A machine carriage runs on two profile rails, and this part is the seat between the second rail and its beam, a steel box section 4,376 mm long and 100 mm wide with 8 mm walls and 16 mm corner radii. Measured from the middle of the beam, the rail is 4,040 mm long and 45 mm wide, and is held by 38 M12 screws at 105 mm pitch that reach 14 mm below its foot; it is aligned from the other rail with a dial gauge, and both seats must lie in one plane. Three blocks press on the rail with up to 41 kN together, or a single one lifts it with about 4 kN; 20 are needed a year, indoors, by a shop whose mills travel 2,440 mm.

The beam's 8 mm wall is too thin for screws that reach 14 mm down, so the rail needs a thicker seat. I use one S355 flat bar, 100 mm wide and as long as the beam. It starts 25 mm thick. Milled to no less than 20 mm, less 0.5 for grinding, it gives the M12 threads their full 14 mm and lets them be tapped right through.

The bar is longer than the mills travel. It is therefore welded to the finished beam first, then milled and ground together with the other seat, each time in one set-up, which puts both in one plane. This work goes out to machines with at least 4.4 m of travel. Grinding off 0.5 mm would not be enough: a box section 200 mm high may be 1.6 mm over or under size, so the two beams can differ by 3.2 mm, and welding bows them besides. Both seats therefore start at 25 mm. The one on the higher beam loses 5.5 mm and ends at 19.5 mm; on a beam 3.2 mm lower the other loses only 2.3 mm and ends at 22.7 mm, which suits the screws as well. That leaves 2.3 mm for the bow, so the frame is straightened after welding to within 2 mm over both seats, and stress-relieved before it is milled. A seat in two pieces would leave a joint under the rail. The bar's edges stand over the beam's rounded corners, and the groove there takes the weld.

There are no locating pins. This rail is set from the other one, and pins would fight that adjustment.

The model, in build123d:

```python
"""Track rail pad."""

from collections import namedtuple
from build123d import *

def row(count, pitch, middle=0):
    return [middle + (k - (count - 1) / 2) * pitch for k in range(count)]


def grid(xs, ys):
    return [(x, y) for x in xs for y in ys]


GROUND = 0.5  # what grinding takes off a plate's two faces together, or off a pad
Guide = namedtuple("Guide", "width height waist pitch screw sink top gap block_w body_w flange block_l steel_l along across thread")
GUIDE_45 = Guide(45, 38, 33, 105, 12, 17, 60, 9.5, 120, 86, 22, 140, 97, 80, 100, 12)
TRACK_L = 4400
BEAM_W = 100
END_T = 12
BEAM_L = TRACK_L - 2 * END_T
TRACK_PAD_T = 20 - GROUND
TRACK_RAIL_HOLES = row(38, GUIDE_45.pitch)
Pad = namedtuple("Pad", "length width thickness threads pins through_rack", defaults=[{}, []])  # this seat has threads only: pins and through_rack stay empty
TRACK_RAIL_PAD = Pad(BEAM_L, BEAM_W, TRACK_PAD_T, {GUIDE_45.screw: grid(TRACK_RAIL_HOLES, (0,))})


def holes(points, diameter):
    with Locations(*points):
        Circle(diameter / 2, mode=Mode.SUBTRACT)


pad = TRACK_RAIL_PAD

with BuildPart() as bar:
    with BuildSketch():
        Rectangle(pad.length, pad.width)
        for diameter, points in (pad.threads | pad.pins).items():
            holes(points, diameter)
    extrude(amount=pad.thickness)

result = bar.part
```
